If one of two fans stops, air must not run back through it. Four of these valves, two to a duct, do the closing: 240,000 a year.

Datum: the hinge line, upright, 1.1 mm before a flat metal screen and 1.6 to the side of the duct's middle. Shut, the piece lies on the screen and covers its half of the passage. The passage is 36.3 high, and its side wall is 16.5 from the hinge line. Round bosses, 6.9 across at the screen, fill its corners, centred 14.4 from the hinge line and 16 above and below mid-height.

Roof and floor each have a lug, 2 high, with a socket 2.2 wide that the screen closes. The lugs reach up to 3.0 from the hinge line; beyond that, a nose on each stops the open valve. The valve must swing 80 degrees by air alone, in any dust the aisle brings. Plastic near current is V0.

Only air moves this piece, so it should be light and loose. I mould it in PC-ABS V0 as a plate 1 mm thick on a full-length 1.8 pin. The pin has 0.2 of play all round in its socket and is 35.9 long, 0.4 under the passage, with chamfered ends.

The plate's sealing face is flush with the pin's side, so both can lie against the screen. Its edges follow the passage and the corner bosses at a distance of 0.4. That leaks a little, but it won't jam on dust or a slightly bent wall. At each end a notch 3.2 long and 2.0 high clears the lug.

The mould parts through the pin's axis. The gate goes at the middle of the pin, away from the edges that seal.

CAD program (FreeCAD, mm):

```python
"""Flap. Its pin lies along y, and its flat side, +z, shuts on the screen."""

import math
import FreeCAD as App
import Part
from FreeCAD import Vector

DRAFT = 0.6
LEAN = math.tan(math.radians(DRAFT))
FAN = 40
FAN_PITCH = 32
BOSS = 6.4
DUCT, DUCT_DEPTH = FAN - 0.2, 24
DUCT_WALL = 1.5
DUCT_INSIDE = DUCT / 2 - DUCT_WALL - DUCT_DEPTH * LEAN  # half the passage at its narrow end
FLAP_T = 1
FLAP_PIN = 1.8
FLAP_PLAY = 0.2
FLAP_GAP = 0.4
LUG_WALL, LUG_H, FLAP_NOTCH = 1, 2, 3.2  # a lug in the duct's roof and one in its floor hold the pins
SOCKET = FLAP_PIN + 2 * FLAP_PLAY
FLAP_X = (SOCKET + LUG_WALL) / 2

inset = DUCT_DEPTH * LEAN + FLAP_GAP
inside = DUCT / 2 - DUCT_WALL - inset


def upright_edges(shape):
    return [e for e in shape.Edges if abs(e.tangentAt(e.FirstParameter).z) > 0.99]


pin_end = DUCT_INSIDE - FLAP_PLAY
pin = Part.makeCylinder(FLAP_PIN / 2, 2 * pin_end, Vector(0, -pin_end, 0), Vector(0, 1, 0))
pin = pin.makeChamfer(0.4, [e for e in pin.Edges if isinstance(e.Curve, Part.Circle)])

bottom = FLAP_PIN / 2 - FLAP_T
plate = Part.makeBox(inside - FLAP_X, 2 * inside, FLAP_T, Vector(0, -inside, bottom))
bosses = [
    Part.makeCylinder(BOSS / 2 + inset, FLAP_T, Vector(FAN_PITCH / 2 - FLAP_X, y, bottom))
    for y in (-FAN_PITCH / 2, FAN_PITCH / 2)
]
plate = plate.cut(bosses)
# the corners at the pin stay sharp
corners = [e for e in upright_edges(plate) if e.CenterOfMass.x > FLAP_X]
plate = plate.makeFillet(DUCT_WALL / 2, corners)

notch_y = LUG_H + FLAP_GAP
notch = Part.makeBox(
    2 * FLAP_NOTCH, 2 * notch_y, 2 * FLAP_PIN, Vector(-FLAP_NOTCH, -notch_y, -FLAP_PIN)
)
notch = notch.makeFillet(FLAP_GAP, upright_edges(notch))
notches = [notch.translated(Vector(0, y, 0)) for y in (-DUCT_INSIDE, DUCT_INSIDE)]
plate = plate.cut(notches)

result = pin.fuse(plate).removeSplitter()
Part.show(result)
```
